- Provides the grip of one roller in a mecanum wheel, on school floors and mats.
- The wheel has nine such rollers, 40 degrees apart and at 45 degrees to its axis. Each roller's axis passes 24.1 mm from the wheel's axis.
- Together they must roll like a plain wheel of 30 mm radius, without a bump from one roller to the next.
- It is fixed on a nylon core, 25.4 long, 5.6 thick in the middle and tapering to 5.0 at the ends.
- The core runs between two faces 25.8 apart, and the tyre must not touch them.
- Load: 7.6 N on one roller.
- Yearly need: 10,800.

The shape follows from the wheel's circle. In the middle the tyre must fill 30 − 24.1 = 5.9, so it is 11.8 thick. Toward its ends the slanted roller moves away from the wheel's axis, so the tyre has to thin down.

At 25 long and 8.9 thick at the ends, it still reaches 24.1 cos 20° + 8.84 sin 20° + 4.45 × 0.97 = 30.0 mm halfway to the next roller. The load therefore passes over without a drop. A single arc joins ends and middle.

The length also leaves 0.2 of core standing out at each end, which keeps the soft tyre off the side faces.

TPE gives grip and can be injected straight over the finished core, with no glue or pressing. The bore copies the core's double taper, which locks the tyre in place. The wall is 3.1 in the middle and 1.9 at the ends, and the mould parts at the equator.

The part in CadQuery (millimetres):

```python
"""Roller tyre. The barrel follows the wheel's circle."""

import cadquery as cq

ROLLER_D, ROLLER_END_D, ROLLER_L = 11.8, 8.9, 25
CORE_D = 5.6
CORE_END_D = 5
CORE_L = 25.4

end = ROLLER_L / 2
bore = (CORE_D - (CORE_D - CORE_END_D) * ROLLER_L / CORE_L) / 2
tyre = (
    cq.Workplane("XZ")
    .moveTo(ROLLER_END_D / 2, -end)
    .threePointArc((ROLLER_D / 2, 0), (ROLLER_END_D / 2, end))
    .lineTo(bore, end)
    .lineTo(CORE_D / 2, 0)
    .lineTo(bore, -end)
    .close()
    .revolve(360, (0, 0, 0), (0, 1, 0))
)

result = tyre
```
